The lower right end of a machine cabinet takes the mains supply, and a tube loader docks against it. Design its panel. Positions are y/z in mm from the cabinet's front and the floor.
- M5 threads in the posts: y 66 and 834, z 280 and 780.
- Corner covers end at y 52 and 848 and at z 100, flush with the panel, 1.5 outside the posts.
- Isolator at 725/780: 8 mm shaft, M4 screws at 701/756 and 749/804.
- M25 cable gland at 725/640.
- Snap-in fan at 725/490: cut-out 124 square, catches 1.5 behind its flange.
- Weld-on earth stud at 740/330.
- 20 mm docking bosses pass through at 66/150, 574/150 and 66/675.5.
- The panel above starts at z 957. Its notch, 88 wide about y 300, passes a chute 80 wide with its underside at z 975.6. No gap there may exceed 6.
- 40 a year.

Mains parts are mounted here, so the panel is steel: DC01 takes the earth stud by welding. It is laser-cut from 1.5 mm sheet, which suits the fan's catches and lies flush with the corner covers, then powder-coated.

The sheet is 790 mm wide and runs from z 100 to 953, leaving 3 mm to each cover and 4 to the panel above.

A tongue on the top edge, 84 mm wide and 18 high, rises into the notch of the upper panel. Without it the notch would leave 975.6 - 953 = 22.6 mm open under the chute. With it the gap is 975.6 - 971 = 4.6 mm below the chute and 2 mm on each side of the tongue.

The docking bosses get 28 mm holes, 4 mm clear all round, so the panel never touches them. The two front holes break out through the panel's edge, because the bosses' axes lie only 11 mm from it.

The model, in CadQuery:

```python
"""Lower right panel, seen from outside. The origin is the middle of the sheet without its tongue, at y 450 and z 526.5 in the cabinet; x runs to the rear, y up and z outward."""

import cadquery as cq


def pair(across, along, x=0, y=0):
    """Two points opposite each other about (x, y)."""
    return [(x - across / 2, y - along / 2), (x + across / 2, y + along / 2)]


def row(count, pitch, middle=0):
    """Evenly spaced values about a middle."""
    return [middle + (k - (count - 1) / 2) * pitch for k in range(count)]


CLEARANCE = {3: 3.4, 4: 4.5, 5: 5.5, 6: 6.6, 8: 9, 10: 11, 12: 13.5, 16: 17.5}
DEPTH = 900
SKIRT, WAIST = 100, 955  # heights of the seams
CORNER_SIDE = 52
SKIN = 1.5
SIDE_GAP, TOP_GAP = 1.5, 2  # from a seam's middle to a door's edge
TUBE = 60
FRAME_FRONT = 36
FRAME_BACK = DEPTH - FRAME_FRONT
POST_Y = (FRAME_FRONT + TUBE / 2, FRAME_BACK - TUBE / 2)
LOWER = (SKIRT, WAIST - TOP_GAP)
END_SCREWS_Z = {LOWER: (280, 780)}
CHUTE_TONGUE = (84, 18)
ISOLATOR_AT = (725, 780)
GLAND_AT = (725, 640)
FAN_AT = (725, 490)
FAN_CUT = 124
TRACK_Y = 300
WEDGE_Z = (102, 692)
WEDGE_DEPTH = 640
WEDGE_TUBE = 30
DOCK_Z, DOCK_Y = (150, WEDGE_Z[1] - SKIN - WEDGE_TUBE / 2), ((POST_Y[0], WEDGE_DEPTH - POST_Y[0]), (POST_Y[0],))  # three M8 tie the tube loader to the main frame
DOCKS = [(y, z) for z, places in zip(DOCK_Z, DOCK_Y) for y in places]
DOCK_D = 20


def slab(size, r, at=(0, 0)):
    """A sheet with corners of radius r, its outer face at z = 0."""
    return (
        cq.Workplane("XY", origin=(at[0], at[1], -SKIN))
        .rect(*size)
        .extrude(SKIN)
        .edges("|Z")
        .fillet(r)
    )


def middle(span):
    return (span[0] + span[1]) / 2


def extent(span):
    return span[1] - span[0]


def end_screws(tier):
    return [(x, z - middle(tier)) for x in row(2, extent(POST_Y)) for z in END_SCREWS_Z[tier]]


def on_end(side, tier, at):
    """A point (y, z) on the left (-1) or right (1) end panel, as seen from outside."""
    return side * (at[0] - DEPTH / 2), at[1] - middle(tier)


edge = CORNER_SIDE + 2 * SIDE_GAP
isolator = on_end(1, LOWER, ISOLATOR_AT)
tongue = slab((CHUTE_TONGUE[0], 2 * CHUTE_TONGUE[1]), 2, on_end(1, LOWER, (TRACK_Y, LOWER[1])))

panel = (
    slab((DEPTH - 2 * edge, extent(LOWER)), 2)
    .union(tongue)
    .faces(">Z")
    .workplane(origin=(0, 0, 0))
    .pushPoints(end_screws(LOWER))
    .hole(CLEARANCE[5])
    .pushPoints([isolator])
    .hole(12)
    .pushPoints(pair(48, 48, *isolator))
    .hole(CLEARANCE[4])
    .pushPoints([on_end(1, LOWER, GLAND_AT)])
    .hole(25.5)
    .pushPoints([on_end(1, LOWER, FAN_AT)])
    .rect(FAN_CUT, FAN_CUT)
    .cutBlind(-SKIN)
    .pushPoints([on_end(1, LOWER, at) for at in DOCKS])
    .hole(DOCK_D + 8)
)

result = panel
```
